A ball bearing sits in an aluminium flange that gets hot: at 111 °C the seat opens by 0.05 mm and lets go of the outer ring. Design the piece that keeps this ring pressed against the lip in front of it.

Datum is the ring's rear face. The ring is 52 mm outside; its flat face begins at 43.9 mm, and the seal inside that is set back by 0.3 mm. The flange's boss, 63 mm outside, ends 0.2 mm in front of the datum and has six M2.5 threads on a 57.5 mm circle.

A shaft collar of 32 mm turns through the middle. The winding's liner, 63.8 mm inside, surrounds the boss, and the rotor turns 6 mm behind the datum, so screw heads count too.

The shaft pushes with 225 N axially and 561 N radially. We make 1,200 motors a year, with one such piece each.

The ring stands 0.2 mm proud of the boss, and that small step can be used as a spring's travel. A flat plate of hard spring steel, screwed down over it, bends slightly and keeps pressing when heat moves the parts. I estimate a clamp force of about 3 kN, to be tested, against 225 N of axial push.

The plate is 1.5 mm thick. With button heads 1.5 mm high, 3 mm remains to the rotor. Its outside is 63 mm, flush with the boss and 0.4 mm clear of the liner. Its hole is 45 mm: it bears on the ring's flat face, stays off the seal and clears the collar by 6.5 mm.

Six 2.7 mm holes spread the force evenly round the ring.

Laser cutting suits hard strip: the plate needs no bending and no heat treatment afterwards, and 1,200 a year do not call for a die.

CAD program (FreeCAD, mm):

```python
"""Bearing plate."""

import math

import FreeCAD as App
import Part
from FreeCAD import Vector

M2_5_CLEAR = 2.7
FLANGE_BOSS_D = 63
PLATE_ID = 45
PLATE_T = 1.5
PLATE_CIRCLE = 57.5
PLATE_ANGLES = range(0, 360, 60)

plate = Part.makeCylinder(FLANGE_BOSS_D / 2, PLATE_T)
holes = [Part.makeCylinder(PLATE_ID / 2, PLATE_T)]
for angle in PLATE_ANGLES:
    a = math.radians(angle)
    center = Vector(PLATE_CIRCLE / 2 * math.cos(a), PLATE_CIRCLE / 2 * math.sin(a), 0)
    holes.append(Part.makeCylinder(M2_5_CLEAR / 2, PLATE_T, center))
plate = plate.cut(holes)

result = plate
Part.show(result)
```
